Sample lines 3 mm thick are gripped at the bow of an underwater vehicle, between a fixed body and a moving jaw worked by one M3 thumb screw. Design the jaw. Heights count from the screw's axis.

- The body's flat front face is 12 mm wide. It has a horizontal 90-degree vee, 3 mm deep and centred 7 mm below the axis, in which the line lies.
- A plate overhead limits the jaw to 11 mm above the axis.
- A guide plate between 22 and 24 mm below the axis has a slot 7.4 mm wide. It lets the jaw's lower end move from the face to 3 mm forward, and must keep the jaw from turning.
- Wet fingers work it, in fresh and sea water.
- 500 a year.

In the vee a 3 mm line stands only 0.6 mm proud of the face: 2.41 x 1.5 - 3. A flat jaw can therefore press on it, if it has a second point to rest on. I let its upper end, 9 mm above the screw, be that heel. The line then gets 9/16 of the screw's force.

The jaw is a bar 7 mm wide and 33 mm long, so its lower end reaches 24 mm below the axis, through the full depth of the guide. On a 3 mm line the jaw leans by about 2 degrees. Its tail moves 1.3 mm, within the 3 mm allowed, and the 3.7 mm hole lets it lean on the M3 screw.

A lug 6 mm high on one side covers the vee's mouth there, and presses on more of the line than the bar alone.

It is all one flat outline, laser cut from 5 mm acetal sheet, which doesn't corrode or cut the line. Corners are rounded by 0.6 mm. Its orange colour shows students what to loosen.

The model, in CadQuery:

```python
"""Jaw. Drawn flat, about the thumb screw. Its upper end is the heel, its lug lies over the vee, and its tail runs in the guide."""

import cadquery as cq

CROSS_TOP = -57
TONGUE_T = 2
HOLDER = (12, 9, 33)
JAW = (7, 33, 5)
THUMB_Z = -68
LINE_Z = -75
LINE_GROOVE = 3
CLEAR = {2: 2.4, 2.5: 2.9, 3: 3.4, 4: 4.5, 5: 5.5, 6: 6.6}
GUIDE_Z = CROSS_TOP - HOLDER[2] - TONGUE_T

result = (
    cq.Workplane("XY")
    .moveTo(0, GUIDE_Z - THUMB_Z)
    .rect(*JAW[:2], centered=(True, False))
    .extrude(JAW[2])
    .moveTo(0, LINE_Z - THUMB_Z)
    .rect(10, 2 * LINE_GROOVE, centered=(False, True))
    .extrude(JAW[2])
    .edges("|Z")
    .fillet(0.6)
    .moveTo(0, 0)
    .circle(CLEAR[3] / 2 + 0.15)
    .cutBlind(JAW[2])
)
```
